- Keeps a small sliding block tipped back into its notch, inside a plastic hook. The bar's load never reaches it.
- Datum: the block's front face, and the plane of the block's foot.
- Fixing: a pocket in the block's front, 20 to 21 mm up and 3.4 mm deep. Its sides and a rib in its floor grip a strip 3 mm wide and 0.4 mm thick. Its mouth is opened down to 19 mm up, 1.6 mm deep, to clear a bend.
- Bearing: the hook's inner face, 6.1 mm in front of the block, in a seat 4.2 mm wide.
- Motion: the block rocks forward up to 6.5 degrees about a point 13.3 mm behind its front face and 1 mm up. It then slides 5 mm, and the spring goes with it.
- Force: about 4 N when rocked, so a screwdriver moves it easily.
- Room: from 5.5 to 21.5 mm up, since the hook's seat ends 26.6 mm up with the block down, and the slide takes 5 mm of that. Below 12 mm the block has a toe that stands 4 mm ahead of its front face, with a groove 3.4 mm wide for the spring. It is put in from the front.
- Dry cabinet, a few changeovers in its life; 60,000 a year.

There are only 6.1 mm between block and hook, and rocking takes nearly 2 mm of that at the bearing point. The strip is folded into a hairpin with legs of about 10 mm, so that both legs bend.

It is 301 stainless, 0.4 x 3 mm. With 4.7 N at the knee, about 11.7 mm above the loop's bottom, the stress is 4.7 × 11.7 / (3 × 0.4² / 6) = 687 MPa, which hard strip stands. The inner bend radii are 1.6 and 2.1 mm, at least four thicknesses.

The upper end turns into the block as a tab, 0.2 mm short of the pocket's bottom, and the pocket's sides and rib hold it by its edges and underside. The other leg ends in a rounded knee that bears on the hook. Beyond the knee the strip slopes back towards the block, so it leads itself in at assembly.

Strip cropped and formed on a multi-slide suits this shape. It is drawn as it sits, just touching the hook, and must be formed 0.3 mm wider at the knee, which gives a preload of 0.7 N. The rate is 190,000 × 0.016 / 1400 = 2.2 N/mm, where 1400 mm³ is the square of the lever summed along the strip. Rocking therefore adds about 4 N, and the knee ends at 4.7 N. That is somewhat over the 4 N asked, but a screwdriver still moves it easily.

The model, in OpenSCAD:

```openscad
// Detent spring, drawn as it sits. A hairpin, pressed into the block, whose knee
// bears on the hook and keeps the block in its notch. Its end leads it in.
// The block's front face is at y = -4.5 and looks towards -y; its foot is at z = 0.

$fn = 96;

PLAY = 0.2;
BLOCK_Y = -4.5;
CLIP_W = 3;
CLIP_T = 0.4;
CLIP_POCKET_Z = [20, 21];
CLIP_POCKET_DEPTH = 3.4;
CLIP_R = 1.6;
CLIP_START = [BLOCK_Y + CLIP_POCKET_DEPTH - PLAY, CLIP_POCKET_Z[1] - CLIP_T / 2];
CLIP_FLATS = [CLIP_POCKET_DEPTH - PLAY - CLIP_R, 10.5, 9.5, 2.5];
CLIP_BENDS = [[90, CLIP_R], [-173, 2.1], [-55, CLIP_R]];  // angle, inner radius
heading = 180;

function along(a) = [cos(a), sin(a)];
function left(a) = [-sin(a), cos(a)];

// Centre line after p, as [point, heading] pairs: flat i, its bend, then the rest
function centre_line(p, a, i = 0) =
    let (q = p + CLIP_FLATS[i] * along(a))
    i == len(CLIP_BENDS) ? [[q, a]] :
    let (
        angle = CLIP_BENDS[i][0],
        r = sign(angle) * (CLIP_BENDS[i][1] + CLIP_T / 2),
        centre = q + r * left(a),
        n = ceil(abs(angle) * $fn / 360),
        end = a + angle
    )
    concat(
        [for (k = [0:n]) let (h = a + angle * k / n) [centre - r * left(h), h]],
        centre_line(centre - r * left(end), end, i + 1)
    );

module strip(t) {
    path = concat([[CLIP_START, heading]], centre_line(CLIP_START, heading));
    polygon(concat(
        [for (s = path) s[0] + t / 2 * left(s[1])],
        [for (i = [len(path) - 1:-1:0]) path[i][0] - t / 2 * left(path[i][1])]
    ));
}

rotate([90, 0, 90])
    linear_extrude(height = CLIP_W, center = true)
        strip(CLIP_T);
```
